This plate closes the underside of a spraying drone's nose and ties two arm corners to the frame; 400 are needed a year, wetted by spray. From the aircraft's centre, in mm and mirrored in x, it meets M5 threads in rails at x=165, y=−248, −268, −288, −316, −404; in crossbeams at x=32 and 113, y=−273 and −405; and in the arm corners at (236.1,−310.9), (220.5,−298.3), (205,−285.8), (204,−350.6), (191.8,−368.9), (212.1,−326.2), with 6 mm dowels at (165,−387), (212.7,−292), (188.5,−358.6) that bring 6.3 kN in its plane per corner, up to 4.0 kN on one dowel. It also carries M3 posts at (92,−503), (15,−503), M3 standoffs at (61,−430), (61,−486), M4 tray screws at (37,−298.5), (37,−379.5), an M8x0.75 antenna at (196,−259), a 14 mm cable passage at (82,−450) and, on the aircraft's left (+x) only, an M4 camera hanger at (31,−473), (31,−487), while a battery passes behind y=−249.

The corner dowels set the thickness. The one in the rail takes the lengthwise part of the 6.3 kN, which is 4.0 kN, on about 2.4 mm of a 3 mm plate: 4,000 / (6 x 2.4) = 278 MPa. That is below the bearing strength of 6061-T6, and the screws' friction comes on top. A 2 mm plate would leave only 1.4 mm of bearing, or 476 MPa.

Everything else is a flat outline with holes, so I laser-cut it. The dowel holes, which must line up with the blocks, and the antenna threads follow in a jig.

The outline spreads to 494 mm over the corner blocks and narrows to a rounded nose at y = −517. Between the rails it ends at y = −258, 9 mm short of the battery. Screw holes are 5.5 mm, so that the dowels alone locate the corners. Four 7 mm holes drain the bay above.

The model, in build123d:

```python
"""Nose deck."""

import math
from build123d import *

beam_w = 30
plate_t = 3
rail_x = 165
rail_front = -420
rail_in, rail_out = rail_x - beam_w / 2, rail_x + beam_w / 2
nose_beam_y = -405
mid_beam_y = -273
beam_screw_x = 135
socket_screw_x = 32
deck_rail_screws = [248, 268, 288]
dowel_d = 6
rail_dowel_y = 387
block_dowels = [(-62, 27), (-39, -40)]
antenna_at = (196, -259)
motor_xy = 806
hinge_x = 244
hinge_y = 352
spread = math.degrees(math.atan2(motor_xy - hinge_y, motor_xy - hinge_x))
block_face = -22
block_side = 34
block_wing = 70
stub_screw_u = -41
block_holes = [(-32, 27), (-52, 27), (-72, 27), (-32, -24), (-30, -46)]
foot_rail_screws = [316, 404]
nose_posts = [(-92, -503), (92, -503)]
board_y = -458
board_screws = [(x, y) for x in (-61, 61) for y in (-28, 28)]
bus_y = -339
pad_screws = [(x, bus_y + y) for x in (-37, 37) for y in (-40.5, 40.5)]
compass_y, compass_screw_x = -503, 15
camera_at = (0, -480, 456)
clinch_d = 5.4
hanger_screws = [(31, camera_at[1] - 7), (31, camera_at[1] + 7)]


def sin(degrees):
    return math.sin(math.radians(degrees))


def cos(degrees):
    return math.cos(math.radians(degrees))


def tan(degrees):
    return math.tan(math.radians(degrees))


def outline(points, plane=Plane.XY):
    """A face through corners (x, y) or (x, y, radius)."""
    spots, ends, edges = [Vector(p[0], p[1]) for p in points], [], []
    for k, here in enumerate(spots):
        back, on = (spots[k - 1] - here).normalized(), (spots[(k + 1) % len(spots)] - here).normalized()
        r, half = points[k][2] if len(points[k]) > 2 else 0, back.get_angle(on) / 2
        ends.append((here + back * r / tan(half), here + (back + on).normalized() * (r / sin(half) - r), here + on * r / tan(half)) if r else (here, None, here))
    for k, (start, middle, end) in enumerate(ends):
        if middle:
            edges.append(Edge.make_three_point_arc(start, middle, end))
        if (ends[(k + 1) % len(ends)][0] - end).length > 1e-6:
            edges.append(Edge.make_line(end, ends[(k + 1) % len(ends)][0]))
    return plane * Face(Wire(edges))


def both_sides(points):
    return [*points, *[(-p[0], *p[1:]) for p in reversed(points)]]


def rod(at, along, d, length, end_d=None):
    place = Plane(Vector(at), z_dir=Vector(along))
    return Solid.make_cone(d / 2, end_d / 2, length, place) if end_d else Solid.make_cylinder(d / 2, length, place)


def cut(*tools):
    add(list(tools), mode=Mode.SUBTRACT)


def drill(places, along, d, depth):
    cut(*[rod(at, along, d, depth) for at in places])


def pair(points):
    """Places at +x, and their mirror images at -x."""
    return [(side * p[0], *p[1:]) for p in points for side in (1, -1)]


def level(points, z):
    return [(x, y, z) for x, y in points]


Z = Vector(0, 0, 1)
arm_way, arm_across = Vector(cos(spread), sin(spread)), Vector(sin(spread), -cos(spread))


def on_block(u, across=0):
    """In plan, at the rear corner on the +x side: a place along the stub and beside it."""
    spot = Vector(hinge_x, hinge_y) + arm_way * u + arm_across * across
    return spot.X, spot.Y


block_screws = [on_block(*at) for at in block_holes]
foot_screws = [(rail_x, y) for y in foot_rail_screws]
stub_screw = on_block(stub_screw_u)
dowels = [(rail_x, rail_dowel_y), *(on_block(*at) for at in block_dowels)]


def corner_plate(way):
    """The edge of a plate over a corner block, from the rail's side round to it again."""
    tip = on_block(block_face, block_side)
    points = [(rail_out, 236, 6), (200, 250, 8), (*tip, 4), (*on_block(block_face, -block_wing), 0), (rail_out, 400, 0)]
    return [(x, way * y, r) for x, y, r in points][::way]


def plate_holes(places, d):
    drill(level(pair(places), 0), Z, d, plate_t)


def ahead(places):
    return [(x, -y) for x, y in places]


nose_deck_screws = [*[(rail_x, -y) for y in deck_rail_screws], *[(x, y) for x in (beam_screw_x - 22, socket_screw_x) for y in (nose_beam_y, mid_beam_y)]]
deck_lead_holes, deck_lead_d, deck_drains = [(82, -450)], 14, [(118, -297), (100, -380)]

with BuildPart() as deck:
    edge = [(115, -517, 38), (rail_out - 8, rail_front - 4, 0), (rail_out, rail_front, 0), *corner_plate(-1), (rail_in, -236, 4), (rail_in, mid_beam_y + beam_w / 2, 4)]
    extrude(outline(both_sides(edge)), plate_t)
    plate_holes(nose_deck_screws + ahead([*foot_screws, stub_screw, *block_screws]), 5.5)
    plate_holes(ahead(dowels), dowel_d)
    plate_holes(nose_posts[1:] + [(compass_screw_x, compass_y)], 3.4)
    plate_holes(pad_screws[2:], 4.5)
    plate_holes(deck_drains, 7)
    plate_holes(deck_lead_holes, deck_lead_d)
    plate_holes([antenna_at], 8)
    drill([(x, board_y + y, 0) for x, y in board_screws], Z, 4.2, plate_t)
    drill(level(hanger_screws, 0), Z, clinch_d, plate_t)

result = deck.part
```
